The shell is the wall of an electric kettle's jug, holds 0.8 L of boiling water and carries all other parts; 200,000 are needed a year. Heights are from the jug's underside, radii from the jug's axis. A floor with a skirt 113 mm across closes its foot at 20 mm, and water stands on that floor from 30.5 mm up. The lid rests at 172 mm. Its latch nose, with its top at 168.3 mm, slides between radii of 37.3 and 40.8 mm and must catch under the mouth, which has to be at least 70 mm wide. In front, a spout covers heights of 121 to 164 mm, and flakes over 5 mm must not reach it. At the back are a steam port 5.3 mm square at 167.2 mm, and two parallel posts with 6.5 mm flanges, 9 mm apart at 150.5 mm, each pulled up with 20 N. The full level must show inside.

Boiling water and a wipeable inside call for 304 stainless steel, 0.5 mm thick. I deep-draw it in four stages with one anneal, so there is no seam down the wall; the wall opens as a cone from 84 mm at the neck to 109 mm at a height of 63 mm, then curves out to 114 mm at the foot.

The mouth curls inward through 263 degrees at 1.6 mm radius. This hides the cut edge and puts the lip at a radius of 38.7 mm: 2.1 mm over the latch nose when it is out, 1.4 mm clear when it is drawn back. The foot curls outward to be rolled up with the floor.

Fifteen strainer holes of 4.5 mm are pierced behind the spout, with a 2 mm drain below them. On the round wall the two posts would splay by about 12 degrees, so a flat is pressed out for them. A short bead at 124 mm marks 0.8 L.

The model, in CadQuery:

```python
"""Shell."""

from math import atan, cos, degrees, radians, sin, tan
import cadquery as cq

SHEET = 0.5
SEAM_Z = 20
FOOT_R, KNEE, NECK = 57, (54.5, 63), (41.9, 170.6)
TAPER = degrees(atan((KNEE[0] - NECK[0]) / (NECK[1] - KNEE[1])))
RIM_BEND, RIM_WRAP = 1.6, 270  # the rim curls inward
BEAD_R = 1.4
FOOT_WRAP = 225
LEVEL_Z, LEVEL_R, LEVEL_ARC = 124, 1.2, 18  # the 0.8 L mark, pressed into the back wall
STRAINER_Z, STRAINER_D, STRAINER_ROWS, STRAINER_RISE, STRAINER_ANGLE = 159, 4.5, 5, 5.5, 8.5
PORT_Z = 167.2
PORT_W = 5.3
PORT_R = 1.5
DRAIN_D, SPOUT_DRAIN_Z = 2, 127  # the drain behind the spout
ANCHOR_Z = 150.5
ANCHOR_Y = 4.5
FLAT_H = 0.3


def on_wall(z, angle=0):
    """A frame on the shell's cone: z stands out of the steel, x runs down it."""
    x = KNEE[0] - (z - KNEE[1]) * tan(radians(TAPER))
    return cq.Location((0, 0, 0), (0, 0, 1), angle) * cq.Location((x, 0, z), (0, 1, 0), 90 - TAPER)


def wall_x(z, off=0):
    return on_wall(z).toTuple()[0][0] + off, z


def around(centre, r, angle):
    """The point at radius r and angle about centre."""
    return centre[0] + r * cos(radians(angle)), centre[1] + r * sin(radians(angle))


def shell_sheet():
    """The curled sheet, drawn down its outside from the rim to the edge of the foot and back up its inside."""
    rim = around(NECK, -RIM_BEND, TAPER)
    rim_mid = (TAPER + RIM_WRAP) / 2
    rim_in = RIM_BEND - SHEET

    heel = (FOOT_R, SEAM_Z + BEAD_R)
    lean = 2 * degrees(atan((heel[0] - KNEE[0]) / (KNEE[1] - heel[1]))) - TAPER  # of the belly's lower end
    curl_r = BEAD_R - 2 * SHEET
    curl = around(heel, curl_r, lean)
    start = 180 + lean
    mid, end = start + FOOT_WRAP / 2, start + FOOT_WRAP

    return (
        cq.Workplane("YZ")
        .moveTo(*around(rim, RIM_BEND, RIM_WRAP))
        .threePointArc(around(rim, RIM_BEND, rim_mid), NECK)
        .lineTo(*KNEE)
        .tangentArcPoint(heel, relative=False)
        .threePointArc(around(curl, curl_r, mid), around(curl, curl_r, end))
        .lineTo(*around(curl, curl_r + SHEET, end))
        .threePointArc(around(curl, curl_r + SHEET, mid), around(curl, curl_r + SHEET, start))
        .tangentArcPoint(around(KNEE, -SHEET, TAPER), relative=False)
        .lineTo(*around(rim, rim_in, TAPER))
        .threePointArc(around(rim, rim_in, rim_mid), around(rim, rim_in, RIM_WRAP))
        .close()
        .revolve(360, (0, 0), (0, 1))
    )


def vessel(off):
    """All that lies inside the shell's outer face above the knee, grown by off."""
    return (
        cq.Workplane("YZ")
        .polyline([(0, KNEE[1]), wall_x(KNEE[1], off), wall_x(190, off), (0, 190)])
        .close()
        .revolve(360, (0, 0), (0, 1))
    )


STRAINER = [
    on_wall(STRAINER_Z - row * STRAINER_RISE, 180 + k * STRAINER_ANGLE / 2)
    for row in range(STRAINER_ROWS)
    for k in range(row + 1 - STRAINER_ROWS, STRAINER_ROWS - row, 2)
]
OPENINGS = [(on_wall(SPOUT_DRAIN_Z, 180), DRAIN_D), *[(place, STRAINER_D) for place in STRAINER]]
FLAT = on_wall(ANCHOR_Z) * cq.Location((0, 0, FLAT_H))


def anchor_flat(inset):
    return (
        cq.Workplane(cq.Plane(FLAT * cq.Location((0, 0, -inset))))
        .slot2D(2 * ANCHOR_Y + 7.2 - inset, 7.2 - inset, 90)
        .extrude(-2, taper=-30)
    )


def level_mark(inset):
    """A short bead in the shell's back wall."""
    return (
        cq.Workplane("XZ")
        .moveTo(*wall_x(LEVEL_Z, 0.1))
        .circle(LEVEL_R - inset)
        .revolve(LEVEL_ARC - 2 * inset, (0, 0), (0, 1))
        .rotate((0, 0, 0), (0, 0, 1), inset - LEVEL_ARC / 2)
    )


shell = shell_sheet()
for place, d in OPENINGS:
    shell = shell.cut(cq.Workplane(cq.Plane(place)).circle(d / 2).extrude(1.5, both=True))

port = (
    cq.Workplane("YZ", origin=(NECK[0], 0, PORT_Z))
    .rect(PORT_W, PORT_W)
    .extrude(1, both=True)
    .edges("|X")
    .fillet(PORT_R)
)
shell = shell.cut(port)

core = vessel(-SHEET / 2)
shell = shell.union(level_mark(0).intersect(core)).union(anchor_flat(0).cut(core))
shell = shell.cut(level_mark(SHEET)).cut(anchor_flat(SHEET))

result = shell
```
